A glazed cabinet door turns on a 6 mm steel pin that rises through a lintel of 0.8 mm sheet, and this piece reinforces the lintel from above. A bought nylon bush, 7.2 mm in body and 6.15 mm in bore, snaps through both and is made to grip 3 mm of metal; from its centre the lintel is flat for 5.9 mm to the front and 11.7 mm to the rear, and ends 12 mm to the left on some doors and to the right on others. If a door is forced against its stop the pin pushes sideways with 450 N; 40,000 pieces are needed a year.

In the lintel alone, 450 N would press on the nylon with 450 / (6.15 x 0.8) = 91 MPa, which is too much. A 2 mm plate of S235 brings the thickness to 2.8 mm and the pressure to 26 MPa. With its coat the pair comes close to the 3 mm that the bush grips.

The plate is 24 mm wide with the hole in the middle, so one piece serves left and right doors. It runs from 5.8 mm in front of the hole to 10.5 mm behind, and so lies flat between the lintel's bends. The 7.4 mm hole leaves room for powder around the 7.2 mm bush.

It is a flat blank with 2 mm corner radii, cut in a simple die, tumbled, spot welded to the lintel and coated with it.

The part in FreeCAD (millimetres):

```python
"""Pivot lug. Doubles the sheet over a door and seats the bush of its sprung pin; origin at the hole."""

import FreeCAD as App
import Part
from FreeCAD import Vector

WIDTH = 850
PROUD = 1  # of the top over the posts
TUBE, TUBE_R = 20, 2
X_OUT = WIDTH / 2 - PROUD
X_IN = X_OUT - TUBE
DECK_X = X_IN - 0.5
GAP = 3
DOOR_T = 15
PIVOT_X = 9.5
BUSH_HOLE = 7.4
HINGE_X = X_IN - GAP - PIVOT_X
LUG_T = 2
LUG_FRONT = -5.8
LUG_WEB = TUBE - TUBE_R - DOOR_T / 2

half_width = DECK_X - HINGE_X
lug = Part.makeBox(2 * half_width, LUG_WEB - LUG_FRONT, LUG_T, Vector(-half_width, LUG_FRONT, 0))
upright = [e for e in lug.Edges if e.BoundBox.ZLength > LUG_T / 2]
lug = lug.makeFillet(LUG_T, upright)
lug = lug.cut(Part.makeCylinder(BUSH_HOLE / 2, LUG_T))

result = lug
Part.show(result)
```
